A welding gun's box frame hangs on this part, which joins its two side plates to a round adapter on the robot's wrist. From the tool axis, the adapter's rim is 216 mm outside and 150 inside, with M10 threads on a 192 mm circle at 50, 90, 130, 230, 270 and 310°; the side plates are 12.7 mm thick, stand upright with their inner faces 80 mm to either side, and have 11 mm holes 12 mm in front of the adapter's face, at heights of −26, 0 and 26 mm. The drive can twist the joint with 1,470 N m, a hard stop can pitch the gun up or down on it with about 1,650 N m, and the gun must not shift after a knock. The yearly number is 1,500.

Screws alone hold by friction and could slip in a knock, so dowels take the load here. The twist puts 1,470 / 0.16 = 9.2 kN on each side plate, or about 4.6 kN on each of two 10 mm dowels: 59 MPa of shear. A hard stop that pitches the gun loads them more: 1,650 / (4 × 0.046) = 9 kN each, or 115 MPa. Plain drawn steel pins yield in shear at about 200 MPa, so they hold.

Those dowels and the M10 screws enter the plate's edges, and this sets the thickness. At 24 mm, 7 mm of metal remains on either side of a 10 mm hole. The dowels stand at ±46 mm, outside the three screws.

The outline is 160 × 220 mm with 20 mm corners. It fits between the side plates, and covers the adapter's rim above and below, where the screws are.

I mill it from 6061-T6 plate. Two more 10 mm dowels go through to the adapter on the 192 mm circle. All dowel holes are reamed last, with the neighbours screwed on, so every pin bears; the pieces then stay a set.

The part in CadQuery (millimetres):

```python
"""Back plate. It lies on the adapter's face at z = 0; z runs along the tool axis, away from the wrist, and heights run along y."""

import math
import cadquery as cq

PITCH = {3: 0.5, 4: 0.7, 5: 0.8, 6: 1, 8: 1.25, 10: 1.5, 12: 1.75, 16: 2, 36: 2}  # ISO 261; M36 is fine
CLEARANCE = {3: 3.4, 4: 4.5, 5: 5.5, 6: 6.6, 8: 9, 10: 11, 12: 13.5, 16: 17.5}  # ISO 273


def polar(radius, angle):
    return radius * math.cos(math.radians(angle)), radius * math.sin(math.radians(angle))


def at_angles(d, angles):
    return [polar(d / 2, angle) for angle in angles]


GUN_BACK = 400
GUN_HALF = 80
BACK_PLATE = (GUN_BACK, 424, -GUN_HALF, GUN_HALF, -110, 110)
BACK_PLATE_CIRCLE = 192
BACK_PLATE_BOLTS = at_angles(BACK_PLATE_CIRCLE, (50, 90, 130, 230, 270, 310))
BACK_PLATE_DOWELS = at_angles(BACK_PLATE_CIRCLE, (70, 250))
SIDE_SHEET = 12.7
SIDE_SCREW_UP, SIDE_DOWEL_UP = (-26, 0, 26), (-46, 46)  # the dowels carry the gun's moment, 9 kN each in a hard stop
BACK_THICK = BACK_PLATE[1] - BACK_PLATE[0]


def side_hole(profile):
    """A hole into the side at +x, revolved through (diameter, depth)."""
    points = [(GUN_HALF - depth, d / 2) for d, depth in profile]
    return cq.Workplane("XY").polyline(points).close().revolve(360, (0, 0, 0), (1, 0, 0))


def tapped(m, depth):
    core, floor = round(m - PITCH[m] + 0.01, 1), depth + 2 * PITCH[m]
    return side_hole([(0, floor + 0.3 * core), (core, floor), (core, depth), (m, depth), (m, 0), (0, 0)])


def reamed(d, depth):
    return side_hole([(0, depth + 0.3 * d), (d, depth), (d, 0), (0, 0)])


plate = (
    cq.Workplane("XY")
    .box(2 * GUN_HALF, BACK_PLATE[5] - BACK_PLATE[4], BACK_THICK, centered=(True, True, False))
    .edges("|Z")
    .fillet(20)
    .faces(">Z")
    .workplane(origin=(0, 0, 0))
    .pushPoints(BACK_PLATE_BOLTS)
    .hole(CLEARANCE[10])
    .faces(">Z")
    .workplane(origin=(0, 0, 0))
    .pushPoints(BACK_PLATE_DOWELS)
    .hole(10)
)

screw_hole = tapped(10, 30 - SIDE_SHEET + 2 * PITCH[10])
dowel_hole = reamed(10, 32 - 12.5 + 1)  # room past the pin's end, before the drill's point
for tool, heights in ((screw_hole, SIDE_SCREW_UP), (dowel_hole, SIDE_DOWEL_UP)):
    for y in heights:
        placed = tool.translate((0, y, BACK_THICK / 2))
        plate = plate.cut(placed).cut(placed.mirror("YZ"))

result = plate
```
